Behind the keyboard of a rack console, a panel shows which server is chosen and carries four push buttons. It fills an opening of 370.8 x 101.8 mm in the deck; measure from that opening's centre and down from the deck's face. The drawer's floor lies 15.2 mm down, with screws from below at (±177, -32.5), (±177, 42.5) and (0, 42.5). A circuit board, its top 9 mm down, needs holding at (-106, -3.5), (-57, -16.5), (6, -16.5), (80, 24.5) and (156, -11.5). On it stand 3 mm lamps, eight from x = -95 at 13.1 mm pitch, y = 15, and three from x = 103.5 at 14.2 mm, y = 1, then a reset hole at (146, 1). Two 15 x 10 mm displays are at x = -87 and -24, and 8.5 mm buttons at x = -67, -47, -4 and 16, all at y = -3. A printed film, 341 x 60 x 0.5 mm, centred at y = 6, covers the face. Volume is 2,000 a year.

With this many openings and supports in one face, moulding wins: flame-retardant ABS, drawn face up with one degree of draft on its rim, does it all in a single piece.

The cover is 370 x 101 mm, which leaves 0.4 mm round it in the deck. The face is 2.5 mm thick. A recess 0.5 mm deep takes the film flush with 0.3 mm of play, and 2 mm of wall remain under it, or 1.5 mm over the cores of the short bosses.

Five long bosses reach down to the drawer's floor for the screws from below, so no screw shows. Five short ones stop 9 mm under the face and set the board's height. All are 6 mm across and cored 2.4 mm for thread-forming screws. The cores also lessen sinking, but the 1.8 mm walls round them are 72% of the face's 2.5 mm, over the usual 60%, so faint sinks may show above the long bosses; a fine grain on the face hides them. The film covers the short ones.

Lamps get 3.4 mm holes, displays 15.6 x 10.6 mm, and buttons 9.3 mm, so the caps move without rubbing. The front edge is bevelled toward the keyboard, which thins the face to 1.1 mm where it meets the front wall.

CAD program (CadQuery, mm):

```python
"""Control cover. The centre of the deck's opening, at the deck's face, is at (0, 273.5, 17) here, and z runs up."""

import cadquery as cq

T = 1.5
DRAFT = 1
PAN_Z = 0.3
FLOOR_Z = PAN_Z + T
DECK_Z = 17
DECK_WALL = 2.5
FILM = 0.5
KEYS_X = 171.5
PANEL_X, PANEL_Y, PANEL_Z = 185, (223, 324), 12
PANEL_SCREWS = [(x, y) for x in (-177, 177) for y in (241, 316)] + [(0, 316)]
PORT_LAMPS = [(-95 + 13.1 * k, 288.5) for k in range(8)]
LOCK_LAMPS = [(103.5 + 14.2 * k, 274.5) for k in range(3)]
DIGITS_AT, RESET_AT = [(-87, 270.5), (-24, 270.5)], (146, 274.5)
PORT_KEYS = [(x, 270.5) for x in (-67, -47, -4, 16)]
BUTTON_D = 8.5
CONTROL_TOP = 8
CONTROL_SCREWS = [(-106, 270), (-57, 257), (6, 257), (80, 298), (156, 262)]


def rounded(x, y, radius, z):
    """A rectangle between limits, with round corners."""
    plan = cq.Sketch().rect(x[1] - x[0], y[1] - y[0]).vertices().fillet(radius)
    return cq.Workplane("XY", origin=(sum(x) / 2, sum(y) / 2, z)).placeSketch(plan)


def posts(spots, d, root, tip):
    """Drafted round bosses, or cored holes."""
    height = abs(tip - root)
    direction = cq.Vector(0, 0, 1 if tip > root else -1)
    cone = cq.Solid.makeCone(d / 2, d / 2 - height * 0.01, height, cq.Vector(0, 0, 0), direction)
    return cq.Workplane("XY", origin=(0, 0, root)).pushPoints(spots).eachpoint(lambda loc: cone.moved(loc))


ceiling = DECK_Z - DECK_WALL
deck = cq.Workplane("XY", origin=(0, 0, DECK_Z))

cover = rounded((-PANEL_X, PANEL_X), PANEL_Y, 2, PANEL_Z).extrude(DECK_Z - PANEL_Z, taper=DRAFT)

# bevel along the front edge, falling toward the keyboard
rim = (
    cq.Workplane("YZ")
    .polyline([(PANEL_Y[0] - 1, DECK_Z - 2.2), (PANEL_Y[0] + 8, DECK_Z), (PANEL_Y[0] - 1, DECK_Z)])
    .close()
    .extrude(KEYS_X + 4, both=True)
)
panel_room = rounded(
    (2 - PANEL_X, PANEL_X - 2), (PANEL_Y[0] + 2.5, PANEL_Y[1] - 2), 0.8, PANEL_Z
).extrude(ceiling - PANEL_Z, taper=DRAFT)
panel_film = rounded((-170.5 - 0.3, 170.5 + 0.3), (249.5 - 0.3, 309.5 + 0.3), 1.5, DECK_Z).extrude(-FILM)
cover = cover.cut(rim).cut(panel_room).cut(panel_film)

cover = (
    cover.copyWorkplane(deck)
    .pushPoints(PORT_KEYS)
    .hole(BUTTON_D + 0.8, DECK_WALL)
    .copyWorkplane(deck)
    .pushPoints(PORT_LAMPS + LOCK_LAMPS + [RESET_AT])
    .hole(3.4, DECK_WALL)
    .copyWorkplane(deck)
    .pushPoints(DIGITS_AT)
    .rect(15.6, 10.6)
    .cutBlind(-DECK_WALL)
)

cover = (
    cover.union(posts(PANEL_SCREWS, 6, ceiling, FLOOR_Z))
    .cut(posts(PANEL_SCREWS, 2.4, FLOOR_Z, ceiling + 0.5))
    .union(posts(CONTROL_SCREWS, 6, ceiling, CONTROL_TOP))
    .cut(posts(CONTROL_SCREWS, 2.4, CONTROL_TOP, ceiling + 0.5))
)

result = cover
```
